- Joins two reducers whose axes cross at a walking robot's hip: roll about y, pitch about x.
- Datum: the crossing point; y rearward, z up.
- Roll reducer: output face at y = 63, a 60 mm spigot, six M6 threads on a 44 mm circle, the first on the horizontal.
- Encoder ring for roll: bore 64, outside 72, from y = 59 to 63.
- Pitch reducer: output face at x = 3, a 60 mm spigot, six M6 threads on a 44 mm circle, the first on the y axis.
- Bearing trunnion opposite: a 60 mm flange at x = −4 with a 12 mm pilot, 4 mm long, under the same M6 screws.
- A cover sits at z = 34 with M3 screws at x = −0.5, y = 0 and 24.
- Peaks: roll 120, pitch 130, yaw 50 N m, with 470 N of weight on one leg.
- Ten a year, indoors.

Two bolting faces at right angles, 63 mm and 3 mm from the datum, make a T: an upright web for pitch and a flange for roll. It is milled from one block, because a joint between them would sit where the moments are highest.

The web is 8 mm thick and 68 mm high. Roll twists it: 3 × 120,000 / (68 × 8²) = 83 MPa. Yaw bends it: 6 × 50,000 / (68 × 8²) = 69 MPa. With pitch and weight added the total stays under 200 MPa, well below the 500 MPa or so at which 7075-T6 yields.

Recesses 1 mm deep centre both outputs. The flange is 8 mm thick. Its rear 5 mm are cut round to 63.96 mm as the encoder ring's seat, and the rest is the ring's shoulder. The roll screws straddle the web, and their 10 mm heads clear it by 2 mm. The cover's M3 holes go into the web's top edge.

The part in build123d (millimetres):

```python
"""Hip cross."""

import math
from functools import cache
from typing import NamedTuple
from build123d import *

UP = Plane.XY  # points are (x, y)
OUTER = Plane.YZ
FRONT, REAR = Plane.XZ, Plane(origin=(0, 0, 0), x_dir=(-1, 0, 0), z_dir=(0, 1, 0))  # (x, z) and (-x, z)
THREADS = {2: (0.4, 2.4, 3.8), 2.5: (0.45, 2.9, 4.5), 2.9: (1.1, 3.4, 5.5), 3: (0.5, 3.4, 5.5), 4: (0.7, 4.5, 7), 5: (0.8, 5.5, 8.5), 6: (1, 6.6, 10), 8: (1.25, 9, 13)}  # pitch, clearance hole, head
BOSS_FLOOR = 3


class Screws(NamedTuple):
    """A set of screws: their heads bear on the plane, which faces the driver."""
    d: float
    length: float
    plane: Plane
    points: list

    def at(self, place):
        return self._replace(plane=Plane(place * self.plane.location))


def box(u0, u1, v0, v1, r=0):
    return [(u0 + r, v0 + r, r), (u1 - r, v0 + r, r), (u1 - r, v1 - r, r), (u0 + r, v1 - r, r)]


def ring(pcd, count, first=0):
    return [(pcd / 2 * math.cos(a), pcd / 2 * math.sin(a)) for a in (math.radians(first + 360 * k / count) for k in range(count))]


def on(plane, u=0, v=0, w=0, turn=0):
    return Plane(plane.location * Pos(u, v, w) * Rot(0, 0, turn))


def cover_screws(face, points):
    return Screws(3, 8, face.offset(BOSS_FLOOR), points)


class Reducer(NamedTuple):
    """A strain wave unit of 100:1: a high-torque cup set in a slim case without a mounting flange, with its crossed roller bearing."""
    size: int | str
    d: float
    length: float
    pilot: float
    teeth_d: float
    spline_w: float
    pcd: float
    bolt: float
    bolts: int
    seat: float  # where the heads of the case screws bear
    bolt_length: float
    out_d: float
    out_pcd: float
    out_bolt: float
    shaft: float
    grams: float
    step: float = 0  # how far the output flange's race stands out round its spigot

    @property
    def race_d(self):
        return self.out_d + 2 * self.step

    @property
    def hollow(self):
        return self.shaft > INPUT_BEARING[0]


SIZE_25 = Reducer(25, 87, 47, 68, 63.5, 12, 78, 4, 8, 38, 45, 60, 44, 6, 10, 1100)
SIZE_25H = SIZE_25._replace(size="25H", d=100, pcd=92, grams=1450, step=9)
RECESS = 1
PLATE = 8
GLUE = 0.04
INPUT_BEARING = (10, 22, 6, 13.8)


def output_screws(r, grip=PLATE - RECESS, length=16):
    return Screws(r.out_bolt, length, UP.offset(r.length + grip), ring(r.out_pcd, 6))


FORK, WEB = 50, 4  # the plates of thigh and shank stand so far from the leg's middle; half a cross piece's web
TRUNNION_PILOT = 12
ROLL_SCALE = (64, 72, SIZE_25H.length, SIZE_25H.length + 4)
FORK_BACK = 110
ROLL_DRIVE = FRONT.offset(-FORK_BACK)
HIP_DRIVE = Plane(origin=(FORK, 0, 0), x_dir=(0, 1, 0), z_dir=(-1, 0, 0))
CROSS_R = {25: 34, 20: 28}
HIP_SHROUD_SCREWS = cover_screws(UP.offset(CROSS_R[25]), [(-0.5, 0), (-0.5, 24)])


def contour(circles, plane=UP):
    """The outline that runs anticlockwise round circles (u, v, r); r is negative in a hollow corner, and left off at a sharp one."""
    circles = [(*c, 0)[:3] for c in circles]
    pairs = list(zip(circles, circles[1:] + circles))
    headings = [math.atan2(b[1] - a[1], b[0] - a[0]) - math.asin(max(-1, min(1, (b[2] - a[2]) / math.dist(a[:2], b[:2])))) for a, b in pairs]
    spot = lambda c, heading: plane.from_local_coords((c[0] + c[2] * math.sin(heading), c[1] - c[2] * math.cos(heading)))
    edges = []
    for (a, b), came, goes in zip(pairs, headings[-1:] + headings, headings):
        sweep = (goes - came) % math.tau if a[2] > 0 else -((came - goes) % math.tau)
        if (spot(a, came) - spot(a, goes)).length > 1e-4:
            edges.append(Edge.make_three_point_arc(spot(a, came), spot(a, came + sweep / 2), spot(a, goes)))
        if (spot(a, goes) - spot(b, goes)).length > 1e-4:
            edges.append(Edge.make_line(spot(a, goes), spot(b, goes)))
    return Face(Wire(edges))


def rod(d, plane, w0, w1, at=(0, 0)):
    return Solid.make_cylinder(d / 2, abs(w1 - w0), on(plane, *at, min(w0, w1)))


def rods(d, plane, w0, w1, points):
    return [rod(d, plane, w0, w1, p) for p in points]


def pad(circles, plane, w0, w1, mode=Mode.ADD):
    extrude(contour(circles, plane.offset(w0)), amount=w1 - w0, dir=plane.z_dir, mode=mode)


def cut(*tools):
    add(list(tools), mode=Mode.SUBTRACT)


def bore(d, plane, w0, w1, points=((0, 0),)):
    cut(*rods(d, plane, w0, w1, points))


def passages(screws, sunk=0):
    """Clearance holes, with counterbores where the heads are sunk."""
    _, hole, head = THREADS[screws.d]
    return rods(hole, screws.plane, -screws.length - 1, 0.5, screws.points) + (rods(head + 1, screws.plane, 0, sunk, screws.points) if sunk else [])


def drill(screws, sunk=0):
    cut(*passages(screws, sunk))


def tap(screws, through=0):
    """Tapped holes that go 1 past the screws' tips, on a core hole 3 pitches deeper; or right through, so far past the tips."""
    pitch, depth = THREADS[screws.d][0], screws.length + (through or 1)
    bore(screws.d, screws.plane, -depth, 0, screws.points)
    if not through:
        bore(screws.d - pitch, screws.plane, -depth - 3 * pitch, 0, screws.points)


def less(solid, *tools):
    for tool in tools:
        solid = solid.cut(*tool) if isinstance(tool, list) else solid.cut(tool)
    return solid


def output_seat(r, frame, grip=PLATE - RECESS, length=16, hole=TRUNNION_PILOT, sunk=0):
    """Cuts the recess, screw holes and centre hole by which a link sits on a reducer's output."""
    bore(r.out_d, frame, r.length - RECESS, r.length)
    drill(output_screws(r, grip, length).at(frame.location), sunk)
    if hole:
        bore(hole, frame, r.length, r.length + grip + sunk)


def cross_seats(r, roll, pitch):
    output_seat(r, roll, hole=0)
    output_seat(r, pitch, FORK + WEB - r.length, 20)


@cache
def make_hip_cross():
    size, back = CROSS_R[25], FORK_BACK - SIZE_25.length + RECESS
    with BuildPart() as cross:
        pad([(0, 0, size), (back, -size), (back, size)], OUTER, -WEB, WEB)
        pad(box(-size, size, -size, size, 30), REAR, back - PLATE, back)
        cross_seats(SIZE_25, ROLL_DRIVE, HIP_DRIVE)
        cut(less(rod(4 * size, ROLL_DRIVE, 0, ROLL_SCALE[3]), rod(ROLL_SCALE[0] - GLUE, ROLL_DRIVE, 0, ROLL_SCALE[3])))
        tap(HIP_SHROUD_SCREWS)
    return cross.part


result = make_hip_cross()
```
